- Trips the inductive switches that watch a robot's lift.
- Datum: the carriage's rear face and the column's middle.
- The switches' sensing ends are 54 mm behind that face, from 130 to 142 mm off the middle. They see steel within 5 mm.
- The column's side is at 130 mm, and a flag must pass it freely.
- Two flags sit one above the other at 60 mm pitch. Together they must keep a limit switch covered over 117 mm of overrun.
- A third lies crosswise, centred 162.5 mm off the middle, and gives a datum edge.
- For each, the carriage has two Ø6.6 holes 20 mm apart, centred 140 mm off the middle for the upright pair.
- Speed 0.42 m/s. 180 a year.

One shape can serve all three places, which is simpler than a long limit flag and a short datum flag. Each is a block of S235, 15 × 60 mm and 51.5 mm long, sawn from bright flat bar, so only the saw cuts need cleaning.

The length leaves 2.5 mm to the switches, half their range. At 60 mm high, two flags end to end cover 120 mm, just over the 117 asked. The 15 mm thickness reaches from 132.5 to 147.5 mm off the middle. That faces most of the switch and passes the column's side by 2.5 mm. The crosswise flag starts at the same 132.5 mm.

Two M6 threads, 14 mm deep, take screws through the carriage, and two of them keep the flag from turning. A solid block this short won't bend if someone leans on it. It is tumbled and zinc plated.

CAD program (FreeCAD, mm):

```python
"""Switch flag. z = 0 is its free end, at the switches; its threaded end, at z = FLAG_L, lies on the carriage's rear face."""

import FreeCAD as App
import Part
from FreeCAD import Vector

PITCH = {4: 0.7, 5: 0.8, 6: 1, 8: 1.25, 10: 1.5, 12: 1.75, 16: 2, 20: 2.5}  # ISO 261, coarse
DOWN = Vector(0, 0, -1)


def both(size, middle=0):
    return middle - size, middle + size


COLUMN = 260
HALF = COLUMN / 2
PAD_H = 4
BLOCK_H = 48
CARRIAGE_X = -HALF - PAD_H - BLOCK_H
FLAG_H = 60
FLAG_T = 15
FLAG_L = -HALF - 0.5 - CARRIAGE_X
FLAG_BOLTS = both(10)
FLAG_THREADS = (6, 14, [Vector(0, y, FLAG_L) for y in FLAG_BOLTS])  # size, depth, places


def holes(part, size, depth, places):
    """Cuts a pattern of threaded holes in the part. A blind thread is drilled two pitches deeper."""
    for p in places:
        part = part.cut(Part.makeCylinder(tap_drill(size) / 2, depth + 2 * PITCH[size], p, DOWN))
        part = part.cut(Part.makeCylinder(size / 2, depth, p, DOWN))
    return part


def tap_drill(size):
    return round((size - PITCH[size]) * 20) / 20


flag = Part.makeBox(FLAG_T, FLAG_H, FLAG_L, Vector(-FLAG_T / 2, -FLAG_H / 2, 0))
flag = holes(flag, *FLAG_THREADS)

result = flag
Part.show(result)
```
